Where a returning conveyor belt runs onto its tail pulley, fingers could be drawn in from the bed's side. A wall across the conveyor must close this place; 300 a year. Heights count from the pulley's axis, widths from the conveyor's middle.

- The wall stands 83 mm ahead of the axis, on the bed's side. The pulley's radius is 76 mm.
- Above it lies a folded pan, which carries it: underside at +68 mm, side ears with inner faces at ±213.2 mm and lower edges at +33 mm. The inside bend radius is 3 mm.
- Cheeks at ±219.7 mm flank it below the ears and must stay free of it.
- The returning belt's upper face passes at −75 mm. The belt may drift 35 mm sideways.
- The gap to the belt must be 5 mm or less everywhere.
- Indoors, dry.

Because the belt drifts, the lower edge has to be straight across the full width, not shaped to the belt's usual place. It ends at −72 mm, 3 mm above the belt.

A flat plate is enough: 3.04 mm S235, laser-cut, then welded under the pan and zinc plated with it.

The top part is 425.4 mm wide and fits between the ears with 0.5 mm of play a side. Its two upper corners are cut off by 3 mm to clear the pan's bends. From 0.5 mm below the ears the plate widens to 432.5 mm. That closes the strip under the ears' edges and leaves 3.5 mm to each cheek, so the parts do not touch.

CAD program (CadQuery, mm):

```python
"""Tail guard. A wall in front of the nip, welded under the tail pan. Its straight edge is within 5 mm of the return run wherever that drifts; y counts down from the pulley's axis."""

import cadquery as cq

INCH = 25.4
GAUGE = 3.04  # 11 gauge
PLATE = 4.76
HALF = 9 * INCH  # half the width between frames
CHANNEL_H = 108
TOP_V = CHANNEL_H / 2
AXLE_V = 35
CARRIER_D = 48.3
BELT_V = AXLE_V + CARRIER_D / 2  # underside of the top run
PULLEY_D = 6 * INCH
PULLEY_V = BELT_V - PULLEY_D / 2
SLIDE_OUT = GAUGE + 0.8
CRADLE_T = 7.94
CRADLE_X = HALF + SLIDE_OUT - PLATE - CRADLE_T  # its inner face
TAIL_PAN_EAR = 38
GROMMET_FLANGE = 3.5
TAIL_PAN_X = CRADLE_X - GROMMET_FLANGE
TAIL_GUARD_EDGE = 72
TAIL_GUARD_PLAY = 0.5


def panel(x0, x1, y0, y1):
    """A plate between these edges."""
    return (
        cq.Workplane("XY", origin=(x0, y0, 0))
        .rect(x1 - x0, y1 - y0, centered=False)
        .extrude(GAUGE)
    )


x, top = TAIL_PAN_X - GAUGE - TAIL_GUARD_PLAY, PULLEY_V - TOP_V
guard = (
    panel(-x, x, top + GAUGE, TAIL_GUARD_EDGE)
    .edges("|Z")
    .edges("<Y")
    .chamfer(GAUGE)
    .union(panel(-TAIL_PAN_X, TAIL_PAN_X, top + TAIL_PAN_EAR + TAIL_GUARD_PLAY, TAIL_GUARD_EDGE))
)

result = guard
```
